Inside a robot's spring balancer, a piston must slide straight, without its springs dragging it sideways. Design the fixed member that guides it from behind.

- Datum: the outer rear face of the can. Its floor is 20 mm thick, as cast on both sides, with a 16 mm hole in the middle.
- The piston's bush has a 20 mm bore and is 12 mm long. It works between 25 and 264 mm, and in a hard run reaches 299 mm.
- The piston's rod passes over the guide, with a bore of 25.4 mm. The piston's stem, which is screwed into the rod, has a bore of only 20.5 mm.
- The front of the rod runs in a second bush, so the two guides must line up in spite of tolerances.
- Side load at the bush: about 300 N.
- Fixing must be reached from outside the can.
- Yearly need: 1,500.

The bush settles the running diameter: 19.96 mm in its 20 mm bore. The bar is 303 mm long and ends at 307 mm, so the bush is still fully on it at 299 mm.

At the rear it steps down to 15.6 mm over 13 mm. The shoulder sits in a spot face on the floor, and an M8 thread in the end takes an M8 × 20 screw from outside. Its washer, 24 mm across, is 5 mm thick to bridge the hole. The spigot has 0.4 mm of play in its hole, so the bar can shift sideways to the piston's line before the screw is tightened.

The bar takes its direction from the shoulder, which is only 18.4 mm across. On the rough casting, 0.1 mm of unevenness there would put the bar 0.1 / 18.4 × 276 = 1.5 mm off at the bush. The can's designer is therefore asked for a spot face 26 mm across and 3 mm deep on each side of the floor, enough to clean up the rough casting, with 14 mm left between them. The inner one must be square to the can's axis within 0.02 mm, which leaves 0.3 mm at the bush. The spigot ends 1 mm short of the washer. If it were as long as the floor is thick, the washer would stop on the bar's end wherever the floor came out thinner, and the bar would stay loose.

In a hard run the bush's middle is 276 mm from the shoulder: 300 N × 0.276 m = 83 N m. Even if the tapped spigot took all of it, the stress would be 83,000 / 347 = 239 MPa, which 42CrMo4 carries.

The bent bar rubs in the piston's stem as that is now, with a bore that leaves it 0.27 mm a side. With the bush's middle 211 mm from the shoulder, 300 N gives the bar a slope of 300 × 211² / (2 × 210,000 × 7,790) = 0.0041. At the stem's front end, 79 mm farther on, that is 0.32 mm, and the piston's own tilt adds about 0.14 mm. The piston's designer is asked to bore the stem to 22 mm, which leaves 1.02 mm a side and a wall of 2.8 mm under its M30 thread.

The bar is sawn, turned at both ends, and ground centreless, which gives the bush a smooth, straight track.

The model, in OpenSCAD:

```openscad
// Guide bar.

$fn = 96;
eps = 0.01;

LEAD = 0.8;  // lead-in of seats and spigots
PLAY = 0.04;
PITCH = 1.25;  // M8
TAP_DRILL = 6.8;

CAN_REAR = -120;
CAN_FLOOR = -100;
FLOOR_SPOT = 3;  // depth of the spot face on each side of the can's floor
GUIDE_D = 20;
GUIDE_SPIGOT = 16;
GUIDE_FLOAT = 0.4;  // the bar finds the piston's line before its screw is tightened
GUIDE_LENGTH = 303;
SPIGOT_GAP = 1;  // the spigot ends short of the washer, so that the screw clamps the floor
GUIDE_WASHER_T = 5;
SPIGOT_LENGTH = CAN_FLOOR - CAN_REAR - 2 * FLOOR_SPOT - SPIGOT_GAP;
GUIDE_BOLT = 8;
GUIDE_BOLT_LENGTH = 20;
GUIDE_BOLT_GRIP = SPIGOT_GAP + GUIDE_WASHER_T;

// A turned bar with a chamfer on every outside corner.
module guide_bar() {
    spigot_r = (GUIDE_SPIGOT - GUIDE_FLOAT) / 2;
    bar_r = (GUIDE_D - PLAY) / 2;
    rotate_extrude()
        polygon([
            [0, 0],
            [spigot_r - LEAD, 0],
            [spigot_r, LEAD],
            [spigot_r, SPIGOT_LENGTH],
            [bar_r - LEAD, SPIGOT_LENGTH],
            [bar_r, SPIGOT_LENGTH + LEAD],
            [bar_r, GUIDE_LENGTH - LEAD],
            [bar_r - LEAD, GUIDE_LENGTH],
            [0, GUIDE_LENGTH]
        ]);
}

// A blind tapped hole that runs up from z = 0, with the drill's tip at its end.
module tapped_hole() {
    depth = ceil(GUIDE_BOLT_LENGTH - GUIDE_BOLT_GRIP + 2 * PITCH);
    deep = depth + 2 * PITCH;
    rotate_extrude()
        polygon([
            [0, -eps],
            [GUIDE_BOLT / 2, -eps],
            [GUIDE_BOLT / 2, depth],
            [TAP_DRILL / 2, depth],
            [TAP_DRILL / 2, deep],
            [0, deep + 0.3 * TAP_DRILL]
        ]);
}

difference() {
    guide_bar();
    tapped_hole();
}
```
